The end of a welding arm's forearm carries a tilting head on one side. Datum: the tilt axis where it crosses the forearm's axis. "Side" is the distance from the forearm's axis.

- Rear joint, 205 mm back: the neighbour's oval spans side 4 to 120 mm and is 158 mm high. Five M6, two 5 mm dowels. The neighbour's 50 mm cable passage, on the forearm's axis, runs on past this part and must stay clear, which takes an open groove to side 25.
- Head bearing on the tilt axis: 120 mm outside, seated at side 70, with eight M5 on a 105 mm circle driven from the gear side. A 78 × 90 × 6 mm seal lies behind it.
- Beyond it turn a 116 mm ring gear and, at side 100.5 to 109.5, a 90 mm one, both fitted from the outer side.
- Two pinion shafts run forward from the rear joint in 35 mm bearings, at side 91.5 and 94.5, height +26 and -26. The bearings end 66 mm from the tilt axis.
- The head sweeps a 112 mm radius inside side 67.
- Oil-filled; 365 N m bending at the rear; 3,000 a year.

The housing is a gear case and a cantilever at once, at the far end of the arm, so it should be light and closed. I cast it in A356. Its gear room and oil room need cores, which points to sand casting.

Outside, it continues the neighbour's oval and ends in a rounded nose about the tilt axis. The head's side is cut back and milled flat at side 67, so the head can turn past it.

The head bearing sits in a 3 mm deep pilot on a floor 7.5 mm thick. Countersunk screws pass through that floor from the gear side, and the seal has its bore there too. The gear room is milled to 119 mm, 1.5 mm clear of the larger ring gear all round. It opens outward on a seat slanted by 14°, where a cap closes it after the gears are set.

Both pinion bores, the dowel holes and the rear face are machined from the rear, which keeps the shafts square to that joint.

CAD program (build123d, mm):

```python
"""Wrist housing.

x runs forward along the forearm's axis, and the tilt axis (J5) crosses it at x = 835. Side is -y, height is z.
J6 is the axis on which the tool turns in the head.
"""

import math
from bisect import bisect
from collections import namedtuple
from functools import cache
from itertools import accumulate
from build123d import *

FOREARM_LENGTH = 835
DRAFT = 1.5
LEAD_IN = 0.5
SHIM = 0.5  # nominal; each shim is picked at assembly, from 0.2 to 0.8
MARK_DEPTH, MARK_TIP = 0.7, 0.1  # zero marks
PITCH = {3: 0.5, 4: 0.7, 5: 0.8, 6: 1, 8: 1.25, 10: 1.5, 12: 1.75, 16: 2}
CLEARANCE = {4: 4.5, 5: 5.5, 6: 6.6, 8: 9, 10: 11, 12: 13.5, 16: 18}
DRILL_POINT = 140
TAP_RUN_OUT = 2.5
SIDES = {"+X": (1, 0, 0), "-X": (-1, 0, 0), "+Y": (0, 1, 0), "-Y": (0, -1, 0), "+Z": (0, 0, 1), "-Z": (0, 0, -1)}
ORIGIN = (0, 0, 0)


def way(side):
    return Vector(SIDES[side] if isinstance(side, str) else side).normalized()


def facing(up, at=ORIGIN, x=None):
    """The plane at a point that looks along a side or a vector."""
    z = way(up)
    x = way(x or ("+Y" if abs(z.X) > 0.9 else "+X"))
    return Plane(at, x_dir=x - z * x.dot(z), z_dir=z)


def stand(up, at=ORIGIN, x=None):
    """The place of a piece whose own z points along up."""
    return facing(up, at, x).location


def point(frame, *at):
    return tuple((frame * Pos(*at)).position)


def evenly(count, first=0):
    return tuple(first + 360 * k / count for k in range(count))


def polar(radius, angle):
    return radius * math.cos(math.radians(angle)), radius * math.sin(math.radians(angle))


def circle_of(up, centre, radius, angles):
    return [point(stand(up, centre), *polar(radius, a), 0) for a in angles]


def at_level(points, x=None, y=None, z=None):
    """The same pattern in a parallel plane."""
    return [tuple(old if new is None else new for old, new in zip(p, (x, y, z))) for p in points]


def spun(profile, up="+Z", at=ORIGIN):
    """A solid of revolution from (diameter, height) points."""
    half = Wire.make_polygon([(d / 2, 0, z) for d, z in profile])
    return stand(up, at) * Solid.revolve(Face(half), 360, Axis.Z)


def rounded_corners(corners):
    """The corner circles (u, v, radius) of a counter-clockwise polygon of (u, v, radius); hollow corners get a negative radius."""
    circles = []
    for before, here, after in zip(corners[-1:] + corners[:-1], corners, corners[1:] + corners[:1]):
        a, b = ((Vector(p[:2]) - Vector(here[:2])).normalized() for p in (before, after))
        centre = Vector(here[:2]) + (a + b) * (here[2] / abs(a.cross(b).Z))
        circles.append((centre.X, centre.Y, math.copysign(here[2], b.cross(a).Z)))
    return circles


def oblong(u0, u1, v0, v1, r):
    return rounded_corners([(u0, v0, r), (u1, v0, r), (u1, v1, r), (u0, v1, r)])


def arcs_of(circles, inset=0):
    """Start, middle and end of each arc of the outline that runs round the circles on their tangents."""
    normals = [math.degrees(math.atan2(b[1] - a[1], b[0] - a[0]) - math.acos((a[2] - b[2]) / math.dist(a[:2], b[:2])))
               for a, b in zip(circles, circles[1:] + circles[:1])]
    arcs = []
    for (u, v, r), first, last in zip(circles, normals[-1:] + normals[:-1], normals):
        sweep = (last - first) % 360 - (360 if r < 0 else 0)
        arcs.append([Vector(u, v) + Vector(polar(r - inset, first + sweep * f)) for f in (0, 0.5, 1)])
    return arcs


def outline(circles, inset=0):
    arcs = arcs_of(circles, inset)
    return Wire([edge for arc, after in zip(arcs, arcs[1:] + arcs[:1]) for edge in (Edge.make_three_point_arc(*arc), Edge.make_line(arc[2], after[0]))])


def slab(circles, z0, z1, up="+Z"):
    return Solid.extrude(facing(up).offset(z0) * Face(outline(circles)), way(up) * (z1 - z0))


def stepped(up, circles, levels):
    """A body through one outline, set in by so much at each (height, inset)."""
    return Solid.make_loft([facing(up).offset(h) * outline(circles, inset) for h, inset in levels], ruled=True)


def drafted(up, circles, low, high, widest=0, edge=0, lean=DRAFT):
    """A prism with draft both ways from its widest level, and a radius on its free ends."""
    heights = sorted({low, widest, high})
    solid = stepped(up, circles, [(h, abs(h - widest) * math.tan(math.radians(lean))) for h in heights])
    ends = [e for e in solid.edges() for h in {low, high} - {widest} if abs((e @ 0.5).dot(way(up)) - h) < 0.01]
    return solid.fillet(edge, ends) if edge else solid


def section(x, y0, y1, half_height, power):
    """A full oval across x, from y0 to y1, with draft from the parting at z = 0. A power of 2 is an ellipse."""
    y, half, edges = (y0 + y1) / 2, (y1 - y0) / 2, []
    lean = math.tan(math.radians(DRAFT)) * half_height
    turns = [k * math.pi / 400 for k in range(401)]
    rises = [0, *(math.sin(t) ** (2 / power) for t in turns[1:-1]), 0]
    for high in (half_height, -half_height):
        fine = [Vector(x, y + (half - lean * r) * math.copysign(abs(math.cos(t)) ** (2 / power), math.cos(t)), high * r) for t, r in zip(turns, rises)]
        run = [0, *accumulate((b - a).length for a, b in zip(fine, fine[1:]))]
        spots = [(bisect(run, run[-1] * k / 12) - 1, run[-1] * k / 12) for k in range(1, 12)]
        points = [fine[0], *(fine[i] + (fine[i + 1] - fine[i]) * ((s - run[i]) / (run[i + 1] - run[i])) for i, s in spots), fine[-1]]
        ends = [Vector(0, -lean, sign * high).normalized() * (run[-1] / 12) for sign in (1, -1)]
        edges.append(Edge.make_spline(points, ends, parameters=list(range(13)), scale=False))
    return Wire(edges)


def flowing(rows, count=28):
    """A smooth body along x through rows (x, y0, y1, half height, power), on curves that never overshoot them."""
    steps = [math.hypot(b[0] - a[0], max(abs(v - u) for u, v in zip(a[1:4], b[1:4]))) for a, b in zip(rows, rows[1:])]
    rates = [[(v - u) / h for u, v in zip(a, b)] for a, b, h in zip(rows, rows[1:], steps)]
    slopes = [rates[0], *([2 * p * q / (p + q) if p * q > 0 else 0 for p, q in zip(a, b)] for a, b in zip(rates, rates[1:])), rates[-1]]
    sections = []
    for i in range(count):
        s, k = i * sum(steps) / (count - 1), 0
        while k < len(steps) - 1 and s > steps[k]:
            s, k = s - steps[k], k + 1
        t, h = s / steps[k], steps[k]
        sections.append(section(*((1 + 2 * t) * (1 - t) ** 2 * a + t * (1 - t) ** 2 * h * p + t * t * (3 - 2 * t) * b + t * t * (t - 1) * h * q
                                  for a, b, p, q in zip(rows[k], rows[k + 1], slopes[k], slopes[k + 1]))))
    return Solid.make_loft(sections)


Cut = namedtuple("Cut", "kind note up points d depth inner size fit pitch tip", defaults=(0, None, False, 0, None))


def lifted(points, up, height):
    return [tuple(Vector(p) + way(up) * height) for p in points]


def pad(note, up, centre, size, stock, cutter=20):
    """A milled rectangle; centre lies on its finished floor."""
    return Cut("pad", note, up, lifted([centre], up, stock), cutter, stock, size=size)


def faced(note, up, points, d, stock, cored=0):
    """A round face; the points lie on the finished level."""
    return Cut("seat", note, up, lifted(points, up, stock), d, stock, cored)


def bored(note, up, points, d, depth, cored=0, fit=False):
    """A flat-bottomed bore; a fit is H7, or H8 over 100 mm, and has a lead-in."""
    return Cut("seat", note, up, points, d, depth, cored, fit=fit)


def drilled(note, up, points, d, depth):
    return Cut("drill", note, up, points, d, depth)


def reamed(note, up, points, d, depth, tip=None):
    return Cut("ream", note, up, points, d, depth, tip=tip)


def tapped(note, up, points, d, depth, pitch=0):
    return Cut("tap", note, up, points, d, depth, pitch=pitch or PITCH[d])


def countersunk(note, up, points, d):
    return Cut("sink", note, up, points, d, d / 2)


def marked(note, up, a, b, depth=MARK_DEPTH):
    """A vee line from a to b."""
    return Cut("mark", note, up, [a], 2 * depth, depth, size=point(stand(up, a).inverse(), b)[:2])


def zero_mark(note, up, centre, radii, angle):
    """One of the two radial lines that meet when an axis stands at zero."""
    return marked(note, up, *(circle_of(up, centre, r, [angle])[0] for r in radii))


def pilot_hole(cut):
    """Diameter and full depth of the drill for a hole."""
    if cut.kind == "tap":
        return cut.d - cut.pitch, cut.depth + TAP_RUN_OUT * cut.pitch
    return (cut.d - 0.2, cut.depth + 1) if cut.kind == "ream" else (cut.d, cut.depth)


def drill_point(d):
    """Large drills have inserts, and leave a flat floor."""
    return DRILL_POINT if d <= 25 else 180


def drill_tip(d, angle=None):
    return d / 2 * math.tan(math.radians(90 - (angle or drill_point(d)) / 2))


def cutter(cut):
    """What one feature takes away, with its mouth at the origin."""
    d, floor = cut.d, -cut.depth
    if cut.kind == "pad":
        return slab(oblong(-cut.size[0] / 2, cut.size[0] / 2, -cut.size[1] / 2, cut.size[1] / 2, d / 2 + 0.5), floor, 1)
    if cut.kind == "seat":
        mouth = [(d, -LEAD_IN), (d + 2 * LEAD_IN, 0), (d + 2 * LEAD_IN, 1)] if cut.fit else [(d, 1)]
        return spun([(0, floor), (d, floor), *mouth, (0, 1)])
    if cut.kind in ("spigot", "groove"):
        mouth = [(cut.inner - 2 * LEAD_IN - 2, 1), (cut.inner, -LEAD_IN)] if cut.fit else [(cut.inner, 1)]
        return spun([(cut.inner, floor), (d, floor), (d, 1), *mouth])
    if cut.kind == "sink":
        return spun([(0, floor), (d, 0), (d, 1), (0, 1)])
    if cut.kind == "rim":
        rim = centred(ORIGIN, cut.size, d / 2)
        return stepped("+Z", rim, [(floor - 1, -2), (1, -2)]) - stepped("+Z", rim, [(floor - 1, -1), (1, 1 - floor)])
    if cut.kind == "mark":
        flat, length = MARK_TIP / 2, math.hypot(*cut.size)
        line = stepped("+Z", [(0, 0, d / 2 + 1), (length, 0, d / 2 + 1)], [(floor + flat, d / 2 + 1 - flat), (1, 0)])
        return line.rotate(Axis.Z, math.degrees(math.atan2(*cut.size[::-1])))
    core, deep = pilot_hole(cut)
    step = [] if cut.kind == "drill" else [(core, floor), (d, floor)]
    return spun([(0, -deep - drill_tip(core, cut.tip)), (core, -deep), *step, (d, 1), (0, 1)])


def machine(cuts):
    """Takes the features, one after the other, out of the part that is being built."""
    for cut in cuts:
        tool = cutter(cut)
        add([stand(cut.up, p) * tool for p in cut.points], mode=Mode.SUBTRACT)


Thread = namedtuple("Thread", "d pitch start end male", defaults=(False,))


def centred(at, size, r):
    return oblong(at[0] - size[0] / 2, at[0] + size[0] / 2, at[1] - size[1] / 2, at[1] + size[1] / 2, r)


HYPOID_OFFSET = 26
PINION_SHOULDER = 66
PINION_BEARING = (15, 35, 11)
RING_HEIGHT = 15
PINION_LIFT = 6
LOCK_THREAD = Thread(36, 1.5, 8, 0, True)
LOCK_TAP_DEPTH = 10.5
MOTOR_SEAT_T = 29


def pinion_bore(train, up, span):
    deep, mouth = span - PINION_SHOULDER, [point(train, ORIGIN)]
    return [drilled("pinion way", up, mouth, 24, deep + 20),
            bored("pinion bearings", up, mouth, PINION_BEARING[1], deep + SHIM, 24, fit=True),
            tapped("lock ring", up, mouth, LOCK_THREAD.d, LOCK_TAP_DEPTH, LOCK_THREAD.pitch)]


PASSAGE = 50
FOREARM_END = 572
WRIST_FACE = FOREARM_END + 58
MOTOR_FACE = WRIST_FACE - MOTOR_SEAT_T
OVAL = (-120, -4, 79, 2.6)  # the forearm's section: near side, far side, half height, fullness
WRIST_SCREWS = [(MOTOR_FACE, -104, 0), *((MOTOR_FACE, y, side * z) for y, z in ((-73, 67.5), (-15, 32)) for side in (-1, 1))]  # all round the oil room
WRIST_DOWELS = [(WRIST_FACE, -38, z) for z in (-58, 58)]


def drafted_ends(x0, x1):
    """Cuts a casting that parts at z = 0 to length, with stock and draft on both end faces."""
    return drafted("+Z", oblong(x0 - 4, x1 + 4, -150, 100, 10), -90, 90)


def passage_core(x0, x1):
    return spun([(0, x0 - 8), (PASSAGE, x0), (PASSAGE, x1), (0, x1 + 8)], "+X")


ROLLER_BEARING = (55, 120, 15)
ROLLER_OUTER_R = 52.5
HEAD_SEAT, WRIST_SEAL = -55, (78, 90, 6)  # the J5 seal runs on the ring gear's ground hub, and keeps the oil from the greased bearing
J5_BEARING_FACE = HEAD_SEAT - ROLLER_BEARING[2]
J5_RING_SEAT = J5_BEARING_FACE - SHIM
WRIST_INNER, GEAR_FLOOR = J5_BEARING_FACE + 3, J5_BEARING_FACE - 7.5
J5_PINION_Y = J5_RING_SEAT - RING_HEIGHT - PINION_LIFT
J6_PINION_Y, MOTOR_SPLAY = J5_PINION_Y - 3, 11  # the J6 pinion's neck passes over the J5 ring
WRIST_SPAN = FOREARM_LENGTH - WRIST_FACE
WRIST_TRAINS = [stand("+X", (WRIST_FACE, y, side * HYPOID_OFFSET), (0, *polar(1, side * MOTOR_SPLAY))) for y, side in ((J5_PINION_Y, 1), (J6_PINION_Y, -1))]
NOSE_R, NOSE_POWER, CAP_SLANT = 77, 4.5, 14
WRIST_ROWS = [(WRIST_FACE - 10, *OVAL), (720, *OVAL), (795, *OVAL[:2], 78.5, NOSE_POWER), *((FOREARM_LENGTH + u, *OVAL[:2], v, NOSE_POWER) for u, v in (polar(NOSE_R, a) for a in (90, 75, 60, 45, 30, 18, 7)))]
CAP_WAY = (*polar(1, CAP_SLANT - 90), 0)
CAP_SEAT = stand(CAP_WAY, (FOREARM_LENGTH, -101, 0))
CAP_MOUTH = (61.5, 59.5)
CAP_SCREWS = [(polar(69.5, a)[0], polar(65.5, a)[1], 3) for a in (55, 90, 128, 180, 232, 270, 305)]
J5_BEARING_SCREWS = circle_of("-Y", (FOREARM_LENGTH, GEAR_FLOOR, 0), ROLLER_OUTER_R, evenly(8))
WRIST_CUTS = [
    pad("rear face", "-X", (WRIST_FACE, -62, 0), (150, 190), 5, 63),
    *pinion_bore(WRIST_TRAINS[0], "-X", WRIST_SPAN),
    *pinion_bore(WRIST_TRAINS[1], "-X", WRIST_SPAN),
    tapped("wrist screws", "-X", at_level(WRIST_SCREWS, x=WRIST_FACE), 6, 18),
    reamed("dowels", "-X", WRIST_DOWELS, 5, 8),
    pad("head side", "+Y", (822, WRIST_INNER, 0), (210, 190), 5),
    bored("J5 bearing pilot", "+Y", [(FOREARM_LENGTH, WRIST_INNER, 0)], ROLLER_BEARING[1], 3, 78, fit=True),
    bored("seal shoulder", "+Y", [(FOREARM_LENGTH, J5_BEARING_FACE, 0)], WRIST_SEAL[1] - 4, 10, 78),
    zero_mark("J5 zero mark", "+Y", (FOREARM_LENGTH, WRIST_INNER, 0), (65, NOSE_R), 0),
    pad("cap seat", CAP_WAY, point(CAP_SEAT, ORIGIN), (210, 180), 5, 63),
    tapped("cap screws", CAP_WAY, [point(CAP_SEAT, p) for p in at_level(CAP_SCREWS, z=0)], 4, 7.5),
    faced("gear room", "-Y", [(FOREARM_LENGTH, GEAR_FLOOR, 0)], 2 * CAP_MOUTH[1], 41, 84),
    bored("J5 seal", "-Y", [(FOREARM_LENGTH, GEAR_FLOOR, 0)], WRIST_SEAL[1], WRIST_SEAL[2], 84, fit=True),
    drilled("J5 bearing screws", "-Y", J5_BEARING_SCREWS, CLEARANCE[5], 8.5),
    countersunk("J5 bearing screw heads", "-Y", J5_BEARING_SCREWS, 11.2),
]


@cache
def wrist_skin():
    seat = [point(CAP_SEAT, u, 0, 2)[:2] for u in (-140, 130)]
    with BuildPart() as skin:
        add(flowing(WRIST_ROWS, 36))
        add(drafted_ends(WRIST_FACE, 960), mode=Mode.INTERSECT)
        add(drafted("+Z", rounded_corners([(645, 10, 5), (716, WRIST_INNER + 2, 12), (980, WRIST_INNER + 2, 5), (980, 10, 5)]), -90, 0, -90), mode=Mode.SUBTRACT)  # room for the head
        add(drafted("+Z", rounded_corners([(645, 10, 5), (716, WRIST_INNER + 2, 12), (980, WRIST_INNER + 2, 5), (980, 10, 5)]), 0, 90, 90), mode=Mode.SUBTRACT)
        for low, high, widest in ((-90, 0, -90), (0, 90, 90)):  # the slant under the cap
            add(drafted("+Z", rounded_corners([(*seat[0], 4), (seat[0][0], -160, 4), (seat[1][0], -160, 4), (*seat[1], 4)]), low, high, widest), mode=Mode.SUBTRACT)
    return skin.part


def wrist_cores():
    gear_room = spun([(0, 20), (80, 32), (80, 2 - GEAR_FLOOR), (114, 2 - GEAR_FLOOR), (114, 145), (0, 160)], "-Y", (FOREARM_LENGTH, 0, 0))
    oil_room = drafted("+Z", oblong(WRIST_FACE - 45, 690, -67, -46, 8), -50, 50, edge=5)
    return [gear_room, oil_room, passage_core(WRIST_FACE - 24, 686)]


with BuildPart() as housing:
    add(wrist_skin())
    add(wrist_cores(), mode=Mode.SUBTRACT)
    machine(WRIST_CUTS)

result = housing.part
```
